- A robot turns 180° each way on its fixed base. A lug under the turntable pushes this part aside until it meets a crush tube, so that one stop serves both directions.
- Datum: a fixed upright pin, 20 mm across, 375 mm from the turning axis, on a machined seat.
- The lug's underside passes 9 mm above the seat and the turntable's 49 mm above it. The pin's 14 mm head must fit under that too. It is 30 mm across, and its underside stands 30.25 mm above the seat.
- A turning ring passes 154 mm from the pin.
- The part swings 27° either way, then touches a tube 98 mm from the pin. The lug bears on its other side at 97 mm.
- In a full-speed overrun the tube folds at about 180 kN. Its contact moves to 104 mm and the lug's to 135 mm. The part must survive that.
- Dusty, unlubricated; 300 a year.

At first contact lug and tube press on opposite sides of the lever at almost the same distance, so it is squeezed rather than bent. Bending comes as the tube folds. By moments about the pin the lug then pushes with 180 x 104 / 135 = 139 kN, 31 mm outside the tube: 4.3 kN m. A bar 32 wide and 30 thick has a modulus of 30 x 32² / 6 = 5,120 mm³, so the stress is about 840 MPa. Structural steel would bend before the tube has folded all the way. Wear plate of 450 HB yields at around 1,200 MPa, and its hardness also resists the lug's edge.

It is plasma-cut from 30 mm plate and tumbled, and the 20 mm pin hole is reamed. Rolled plate may come 1 mm too thick, but the pin's head leaves only 0.25 mm of play: a thick lever would be clamped, and could work the pin loose as it swings. So wherever the hub is over 30 mm thick, its top is milled down to 30 mm, +0/-0.2, over a circle of 40 mm round the pin. Blackening comes last. The thickness gives the lug 21 mm of overlap. The end lies 150 mm from the pin, beyond the lug's last contact and 4 short of the ring. A round hub of R20 leaves 10 mm round the pin. The bar is symmetrical, since it works both ways.

The model, in FreeCAD:

```python
"""J1 stop lever."""

import FreeCAD as App
import Part
from FreeCAD import Vector

LEVER_LENGTH, LEVER_THICKNESS, LEVER_HUB, LEVER_HALF = 150, 30, 20, 16
LEVER_PIN = (20, 16, 40)


def lever_blank():
    hub = Part.makeCylinder(LEVER_HUB, LEVER_THICKNESS)
    arm = Part.makeBox(LEVER_LENGTH, 2 * LEVER_HALF, LEVER_THICKNESS, Vector(0, -LEVER_HALF, 0))
    blank = hub.fuse(arm).removeSplitter()

    # only the upright edges have their centre at half the thickness
    upright = [e for e in blank.Edges if abs(e.CenterOfMass.z - LEVER_THICKNESS / 2) < 0.001]
    blank = blank.makeFillet(12, [e for e in upright if 0 < e.CenterOfMass.x < LEVER_HUB])
    end = [e for e in blank.Edges
           if abs(e.CenterOfMass.z - LEVER_THICKNESS / 2) < 0.001
           and abs(e.CenterOfMass.x - LEVER_LENGTH) < 0.001]
    return blank.makeFillet(6, end)


pin = Part.makeCylinder(LEVER_PIN[0] / 2, LEVER_THICKNESS + 2, Vector(0, 0, -1))
lever = lever_blank().cut(pin)

result = lever
Part.show(result)
```
